- Closes the rear of a small servo motor over its encoder and carries the cable connector on top.
- Datum: shaft axis and joint face, measuring rearwards. The bearing shield has a 34.97 mm spigot, 2 high, and M2.5 threads 17.2 to the left and 11.5 up, seen from behind, and diagonally opposite. Its seal runs at 18.4 mm radius and round a duct, 9 each side and 24.2 up.
- Inside: encoder 30 across to 23.3 mm; wiring to 37.3, but only to 34 below the axis on the left, seen from behind; leads over the encoder up to 21 above the axis, 6.5 each side.
- Connector: 24.8 square foot, axis at 26.5 mm, four M2 screws on a 20.5 square, 15.1 mm neck end, seal at 19.7 to 22.3 diameter.
- A 3 mm key passes outside, 16.26 across and up, in the other two corners; it may lean outwards a little.
- Room: 40 wide, 20 below the axis, 54 long; connector seat up to 34 above the axis.
- IP54, with access for a leak test. 12,000 a year.

This is a deep box with one open end, so it is die cast in A380, with 0.75 degrees of draft outside and 1.5 inside. Only the joint face, the 35 mm spigot seat, the holes and the connector's seat are machined.

The room is 34.4 mm round with a duct on top, 15.6 wide and reaching 23 mm above the axis, and 38 deep, which leaves an end wall of 3 mm, or 2 at the stepped sides. The roof is at 26 mm; the connector's seat is milled flat at 25.3, with a 16.5 mm hole for the neck and leads. The four M2 holes are drilled 7 mm deep and end in solid metal, so they cannot leak.

The two key corners are relieved to 14.5 mm from the axis. The full corners are cored, 5 mm wide and 22 deep, to avoid thick lumps. The long cover screws' heads sit in notches in the rear edge, whose floors lie 2.4 mm below the rear face. A 3 mm leak-test port has a notch of its own, so its plug can lie flush; the room's floor is raised by 2 mm there, which leaves it 36 deep, and the wiring on that side ends at 34.

The part in build123d (millimetres):

```python
"""Encoder cover.

Its origin lies on the shaft axis at the joint face. z runs forwards, so positions behind that face are negative; y is up, and x to the left, seen from behind.
"""

import math
from functools import cache
from build123d import *

SIDE = 40
HALF = SIDE / 2
CORNER_R = 1.5
EDGE_R = 1.3  # where a relief groove meets a face
COVER_L = 41
LEAD = 0.3  # lead-in chamfers
PITCH = {2: 0.4, 2.5: 0.45, 3: 0.5}  # metric coarse threads
SMALL_SCREW_D = 2  # the connector's screws
BOLT_CIRCLE = 46
CORNER = BOLT_CIRCLE / 2 * math.cos(math.radians(45))
TIE_HOLES = [(CORNER, CORNER), (-CORNER, -CORNER)]
ROOF = 26  # axis to the raised roof
ROOF_HALF = 14.5
ROOF_R = 1.7
COVER_GROOVE_R = 2.5
COVER_SEAT_D = 35
DUCT_HALF, DUCT_TOP, DUCT_R = 7.8, 23, 2  # cable duct under the roof
COVER_DRAFT = 0.75
COVER_END_R = 0.6
COVER_STEP = 1  # the rear face's side strips lie deeper
ROOM_D, ROOM_L, ROOM_DRAFT = 34.4, 38, 1.5
COVER_SEAT_L = 2.5
CORNER_CORE = (5, 22)  # coring in the two full corners: mouth and depth
COVER_HOLES = [(-17.2, -11.5), (17.2, 11.5)]
COVER_CLEAR = 2.9
NOTCH_W, NOTCH_FLOOR = 6.6, -38.6
PORT_AT = (5.3, -16.2)  # leak-test port
PORT_D, PORT_DEPTH = 3, 4.5
PORT_NOTCH = (2.3, 10.5, -13, -38.3)  # from x, to x, up to y, floor
PORT_PAD = (8, 2)  # radius and height
SEAT = 25.3  # axis to the connector's seat
SWIVEL_AT = -26.5
SEAT_END = 13  # from the swivel axis
BASE_THREAD, BASE_DRILL = 6, 7  # depths
NECK_HOLE_D, NECK_HOLE_DEPTH = 16.5, 4.5
BASE_PITCH = 20.5
BASE_HOLES = [(x * BASE_PITCH / 2, y * BASE_PITCH / 2) for x in (-1, 1) for y in (-1, 1)]
DOWN = (Align.CENTER, Align.CENTER, Align.MAX)


def profile(points, plane=Plane.XZ):
    """A closed outline; a point's third number rounds that corner."""
    with BuildSketch() as flat:
        with BuildLine():
            Polyline([p[:2] for p in points], close=True)
        make_face()
        for x, y, r in (p for p in points if len(p) == 3):
            fillet(flat.vertices().sort_by_distance((x, y, 0))[0], r)
    face = flat.face()
    return plane * (face if face.normal_at().Z > 0 else -face)


def drafted(face, start, end, angle):
    """A prism on a face in XY, from one height to another, that narrows by the draft angle."""
    way = Vector(0, 0, end - start)
    prism = Solid.extrude(face.moved(Pos(0, 0, start)), way)
    return prism.draft([f for f in prism.faces() if f.bounding_box().size.Z > 0.01], Plane((0, 0, start), z_dir=way), angle)


def disc(d):
    return Face(Wire.make_circle(d / 2))


def blind(d, depth, thread_depth=0):
    """A hole drilled down from z = 0, with its point; with a thread, d is the thread's size."""
    core = d - PITCH[d] if thread_depth else d
    mouth = [(d / 2, 0), (d / 2, -thread_depth)] if thread_depth else []
    with BuildPart() as hole:
        revolve(profile([(0, 0), *mouth, (core / 2, -thread_depth), (core / 2, -depth), (0, -depth - 0.3 * core)]), Axis.Z)
    return hole.part


def roofed_outline(h=HALF, g=ROOF_HALF, groove_r=COVER_GROOVE_R, w=ROOF_HALF, roof=ROOF):
    return [(-h, -h, CORNER_R), (g, -h, EDGE_R), (g, -g, groove_r), (h, -g, EDGE_R), (h, h, CORNER_R), (w, h, 0.8),
            (w, roof, ROOF_R), (-w, roof, ROOF_R), (-w, g, groove_r), (-h, g, EDGE_R)]


def keyhole(grow=0):
    """The cover's room: round for the encoder, with the cable duct on top."""
    with BuildSketch() as flat:
        Circle(ROOM_D / 2 + grow)
        with Locations((0, (DUCT_TOP + grow) / 2)):
            RectangleRounded(2 * (DUCT_HALF + grow), DUCT_TOP + grow, DUCT_R + grow)
        fillet(flat.vertices().filter_by(lambda v: 0 < v.Y < ROOM_D / 2), 3 - grow)
    return flat.face()


def seat_plane():
    """The connector's seat on the cover: x along the shaft, z up."""
    return Plane((0, SEAT, SWIVEL_AT), (0, 0, 1), (0, 1, 0))


@cache
def cover_body():
    """The encoder cover without its seats and screw holes."""
    x0, x1, port_top, port_floor = PORT_NOTCH
    reach = HALF + 4
    with BuildPart() as cover:
        add(drafted(profile(roofed_outline(), Plane.XY), 0, -COVER_L, COVER_DRAFT))
        fillet(cover.edges().group_by(Axis.Z)[0], COVER_END_R)
        for side in (-1, 1):
            step = [(ROOF_HALF - 1.4, -COVER_L), (ROOF_HALF - 0.2, COVER_STEP - COVER_L), (reach, COVER_STEP - COVER_L), (reach, -COVER_L)]
            extrude(profile([(side * x, z) for x, z in step]), SIDE, both=True, mode=Mode.SUBTRACT)
        rims = cover.edges().filter_by_position(Axis.Z, COVER_STEP - COVER_L - 0.01, COVER_STEP - COVER_L + 0.01)
        fillet([edge for edge in rims if abs(edge.center().X) > ROOF_HALF], COVER_END_R)
        with BuildPart(mode=Mode.SUBTRACT) as room:
            add(drafted(keyhole(), 0, -ROOM_L, ROOM_DRAFT))
            fillet(room.edges().group_by(Axis.Z)[0], 0.8)
            add(drafted(disc(2 * PORT_PAD[0]), -ROOM_L, PORT_PAD[1] - ROOM_L, 10).moved(Pos((x0 + x1) / 2, PORT_AT[1])), mode=Mode.SUBTRACT)
        with Locations(*TIE_HOLES):
            add(drafted(disc(CORNER_CORE[0]), 0, -CORNER_CORE[1], 2), mode=Mode.SUBTRACT)
        # notches in the rear edge for the two screws and the port's plug
        for x, y in COVER_HOLES:
            with BuildSketch(mode=Mode.PRIVATE) as notch:
                with Locations((x + math.copysign(NOTCH_W / 2, x), y)):
                    SlotCenterToCenter(NOTCH_W, NOTCH_W)
            add(drafted(notch.face(), -COVER_L, NOTCH_FLOOR, 3), mode=Mode.SUBTRACT)
        notch = profile([(x0, -reach), (x1, -reach), (x1, port_top, 2.8), (x0, port_top, 2.8)], Plane.XY)
        add(drafted(notch, -COVER_L, port_floor, 3), mode=Mode.SUBTRACT)
    return cover.part


@cache
def make_encoder_cover():
    seat = COVER_SEAT_D / 2
    with BuildPart() as cover:
        add(cover_body())
        revolve(profile([(0, 0), (seat + LEAD, 0), (seat, -LEAD), (seat, -COVER_SEAT_L), (0, -COVER_SEAT_L)]), Axis.Z, mode=Mode.SUBTRACT)
        with Locations(*COVER_HOLES):
            Hole(COVER_CLEAR / 2)
        add(blind(PORT_D, PORT_DEPTH).moved(Pos(*PORT_AT, PORT_NOTCH[3]) * Rot(180, 0, 0)), mode=Mode.SUBTRACT)
        # the connector's seat
        with Locations(seat_plane()):
            with Locations((SEAT_END, 0)):
                Box(SIDE, SIDE, 2, align=(Align.MAX, Align.CENTER, Align.MIN), mode=Mode.SUBTRACT)
            Cylinder(NECK_HOLE_D / 2, NECK_HOLE_DEPTH, align=DOWN, mode=Mode.SUBTRACT)
            with Locations(*BASE_HOLES):
                add(blind(SMALL_SCREW_D, BASE_DRILL, BASE_THREAD), mode=Mode.SUBTRACT)
    return cover.part


result = make_encoder_cover()
```
